Sheet for the core of a permanent magnet rotor, six poles, turning in a nine-tooth stator.

- Shaft: 16.03 mm, with a keyway 3 wide whose floor is 7.1 from the axis.
- Magnets: flat-backed, 12.4 wide and 3 thick in the middle. Their crowns must lie 15 from the axis, and they need locating sideways for gluing.
- The core is 40 mm long in two equal packs. The magnets of one pack must stand 10° round from those of the other, to cancel cogging.
- Both packs are to use the same sheet, and an operator must see which way up a pack lies.
- Torque is 5.2 N m at peak, speed 3,000 rpm.
- Quantity: 40 mm of core for each of 20,000 motors a year.

Magnets 3 thick with crowns at 15 put the seats 12 from the axis, so the outline is a hexagon 24 across flats. A small rib of 0.6 radius at each corner leaves about 0.13 beside each magnet, enough to locate it for gluing.

The 10° offset comes from the key. The hexagon is turned 5° relative to the tab, so a pack turned over stands 5° the other way. One die then serves both packs. A notch in the bore, to one side of the tab, shows which way up a pack lies. It sits under a corner, where the iron is thickest.

The bore is 16, a light press on the shaft. The tab, 2.9 wide, carries the torque: 5.2 N m at 7.7 mm is 675 N over the whole core. The sheet is 0.5 mm M400-50A, 80 to a core. A compound die cuts bore and outline in one stroke, which keeps them concentric.

The model, in CadQuery:

```python
"""Rotor lamination."""

import math
import cadquery as cq

SHEET = 0.5
POLES, CORE_AF, CORE_BORE, ROW_OFFSET = 6, 24, 16, 10
RIB_R, TAB_W, TAB_AT, INDEX_R = 0.6, 2.9, 7.2, 0.8


def polar(radius, angle):
    return radius * math.cos(math.radians(angle)), radius * math.sin(math.radians(angle))


def core_outline():
    """Six flats with a rib at each corner, half the rows' offset away from the key tab"""
    corner_r = CORE_AF / 2 / math.cos(math.pi / POLES)
    return (
        cq.Workplane("XY")
        .transformed(rotate=(0, 0, ROW_OFFSET / 2))
        .polygon(POLES, 2 * corner_r)
        .extrude(SHEET)
        .polarArray(corner_r, 0, 360, POLES)
        .circle(RIB_R)
        .extrude(SHEET)
    )


def core_bore_outline():
    """With the key tab, and a notch to one side that shows which way up a pack lies"""
    tab = (
        cq.Workplane("XY")
        .center(0, TAB_AT + 1)
        .rect(TAB_W, 2)
        .extrude(SHEET)
        .edges("|Z")
        .fillet(0.3)
    )
    return (
        cq.Workplane("XY")
        .circle(CORE_BORE / 2)
        .extrude(SHEET)
        .pushPoints([polar(CORE_BORE / 2, ROW_OFFSET / 2)])
        .circle(INDEX_R)
        .extrude(SHEET)
        .cut(tab)
    )


lamination = core_outline().cut(core_bore_outline())

result = lamination
```
